A contrasting grey cover finishes the rear of a toy quadcopter and frames the tail of its white canopy. It must not come off in a fall.

Millimetres: ground z 0, y rearward from the middle of the aircraft, x from its centre line.

1. Frame below: crowned top, z 26 at y 14, falling with radii of 135 lengthwise and 58 across. Behind y 29.9 its wall steps in by 1.1 from the body's outline.
2. Locating holes in the frame: Ø1.4 at (±12.4, 12.5) and (±11.6, 27), open down to z 22.4.
3. Body outline: half width 16 at y 14.5, 13.6 at y 36.7; tail at y 37.7; joint at z 20.7.
4. Canopy hem: half width 12.6 at y 0.5, 9.7 at 13.5, 8.3 at 28; end at y 28.8.
5. Battery passage: x ±11.55, up to z 22.5, clear through the tail.
6. Quantity: 200,000 a year.

The trim is a U-shaped ABS injection moulding, coloured grey in the material so that scratches do not show another colour. ABS also bonds to an ABS frame with solvent cement.

Its underside follows the frame's crown. Its own crown is flatter across, so the cover is 1 mm thick on the centre line's curve and about 1.3 mm near the sides. Four 1.3 mm pegs with tapered tips find the 1.4 mm holes and hold the position while the cement sets.

At the tail a 1 mm skirt drops over the frame's stepped wall to the body joint, with 0.1 mm between them. It is cut away up to z 22.5 for the battery. The opening in the middle leaves the canopy free. Two 1.8 mm notches and a shallow groove mark out a tab at the rear. All of it draws upward, with the parting along the lower edge.

The part in CadQuery (millimetres):

```python
"""Tail trim."""

import math
import cadquery as cq

WALL = 1
GAP = 0.1  # between covers
BELLY = 9.4
SEAM = 20.7
FLOOR = BELLY + WALL
BODY = [(0, -38.4, 70), (10.3, -37.6, 1), (15.3, -31, 1.5), (15.8, -9, 1), (13.3, -5.6, 1.5), (13.3, 6.8, 12), (16, 14.5, 10), (13.6, 36.7, 3), (0, 37.7, 70)]
TAIL_Y = 29.9
FRAME_CROWN = (26, 14, 135, 58)
TRIM_CROWN = (27, 14, 135, 70)
TRIM_FOOT_Z, TRIM_FOOT = 24.6, [(0, 2.4, 0), (13, 2.4, 0), (16.1, 13.8, 8), (13.2, 36.4, 3), (0, 37.3, 70)]
TRIM_EDGE_Z, TRIM_EDGE = 25.6, [(0, 2.6, 0), (12.1, 2.6, 0), (15.5, 13.8, 8), (12.8, 36.1, 2.7), (0, 37, 70)]
TRIM_OPENING = [(0, 0, 0), (12.8, 0, 0), (9.9, 13, 0), (9.7, 15.2, 0), (11.5, 18, 2.5), (9.6, 32.3, 2.2), (0, 33.1, 50)]
NOTCH_X, NOTCH_WIDTH, NOTCH_Y, NOTCH_FLOOR = 4.2, 1.8, 34.4, 23.9
TRIM_PEGS, PEG_D, PEG_BOTTOM = [(12.4, 12.5), (11.6, 27)], 1.3, 22.6
CASE_HALF = 11.4
CASE_TOP = 22.3
BAY_PLAY, BAY_ROOF = 0.15, CASE_TOP + 0.2
BAY_HALF = CASE_HALF + BAY_PLAY


def both(half):
    """A whole outline, anticlockwise, from its left half."""
    left = [p for p in half if p[0] or p[2]]
    return left + [(-p[0], *p[1:]) for p in reversed(left) if p[0]]


def inset(points, by):
    """An anticlockwise outline, moved inward."""
    moved = []
    for a, b, c in zip(points[-1:] + points, points, points[1:] + points[:1]):
        u, v = (cq.Vector(q[0] - p[0], q[1] - p[1], 0).normalized() for p, q in ((a, b), (b, c)))
        shift = cq.Vector(-u.y - v.y, u.x + v.x, 0) * (by / (1 + u.dot(v)))
        moved.append((b[0] + shift.x, b[1] + shift.y, b[2] and max(b[2] - math.copysign(1, u.cross(v).z) * by, 0.3)))
    return moved


def plan(points, z, by=0):
    """A closed wire at height z through an outline's corners, each rounded by its radius."""
    points = inset(points, by)
    corners, turns = [cq.Vector(p[0], p[1], z) for p in points], []
    for a, b, c, p in zip(corners[-1:] + corners, corners, corners[1:] + corners[:1], points):
        u, v = (a - b).normalized(), (c - b).normalized()
        half = u.getAngle(v) / 2
        back = min(p[2] / math.tan(half), 0.48 * (a - b).Length, 0.48 * (c - b).Length)
        middle = b + (u + v).normalized() * (back * (1 - math.sin(half)) / math.cos(half))
        turns.append((b + u * back, middle, b + v * back))
    edges = []
    for p, turn, following in zip(points, turns, turns[1:] + turns[:1]):
        if p[2]:
            edges.append(cq.Edge.makeThreePointArc(*turn))
        edges.append(cq.Edge.makeLine(turn[2], following[0]))
    return cq.Wire.assembleEdges(edges)


def tiers(*wires):
    """A solid with straight flanks through level outlines."""
    return cq.Workplane(obj=cq.Solid.makeLoft(list(wires), True))


def block(x0, x1, y0, y1, z0, z1):
    return cq.Workplane("XY").box(x1 - x0, y1 - y0, z1 - z0, centered=False).translate((x0, y0, z0))


def height(crown, x, y):
    top, middle, along, across = crown
    return top - (y - middle) ** 2 / (2 * along) - x**2 / (2 * across)


def under(crown, reach=(20, 24.5), steps=10):
    """All that lies under a crowned top."""
    wide, long = reach
    xs = [wide * i / steps for i in range(-steps, steps + 1)]
    ys = [crown[1] + long * j / steps for j in range(-steps, steps + 1)]
    net = [[cq.Vector(x, y, height(crown, x, y)) for y in ys] for x in xs]
    top = cq.Face.makeSplineApprox(net, tol=1e-3)
    return cq.Workplane(obj=cq.Solid.extrudeLinear(top, cq.Vector(0, 0, -40)))


def trim_room():
    """The room under the trim: it lies on the frame's crown, and has a skirt round the tail."""
    narrowing = (27 - (SEAM - 1)) * math.tan(math.radians(3))
    body = tiers(plan(both(BODY), SEAM - 1, WALL), plan(both(BODY), 27, WALL + narrowing))
    return under(FRAME_CROWN).cut(block(-30, 30, TAIL_Y + GAP, 50, -30, 30).cut(body))


foot, edge = both(TRIM_FOOT), both(TRIM_EDGE)
opening = cq.Solid.extrudeLinear(plan(both(TRIM_OPENING), 22), [], cq.Vector(0, 0, 6))
trim = (
    tiers(plan(foot, SEAM, -0.4), plan(foot, TRIM_FOOT_Z), plan(edge, TRIM_EDGE_Z), plan(edge, 27.2, 0.9))
    .intersect(under(TRIM_CROWN))
    .cut(trim_room())
    .cut(cq.Workplane(obj=opening))
    .cut(block(-BAY_HALF, BAY_HALF, TAIL_Y, 60, FLOOR, BAY_ROOF))
)

# two notches and a groove set off the tab on the tail
for x in (NOTCH_X, -NOTCH_X):
    trim = trim.cut(block(x - NOTCH_WIDTH / 2, x + NOTCH_WIDTH / 2, NOTCH_Y, 39, NOTCH_FLOOR, 27))
trim = trim.cut(block(-NOTCH_X, NOTCH_X, NOTCH_Y, NOTCH_Y + 0.4, height(TRIM_CROWN, 0, NOTCH_Y) - 0.35, 27))

for x, y in ((sx * x, y) for sx in (1, -1) for x, y in TRIM_PEGS):
    root = height(TRIM_CROWN, x, y) - 0.5
    peg = (
        cq.Workplane("XZ")
        .polyline([(0, PEG_BOTTOM), (PEG_D / 2 - 0.2, PEG_BOTTOM), (PEG_D / 2, PEG_BOTTOM + 0.3), (PEG_D / 2, root), (0, root)])
        .close()
        .revolve(360, (0, 0, 0), (0, 1, 0))
        .translate((x, y, 0))
    )
    trim = trim.union(peg)

result = trim
```
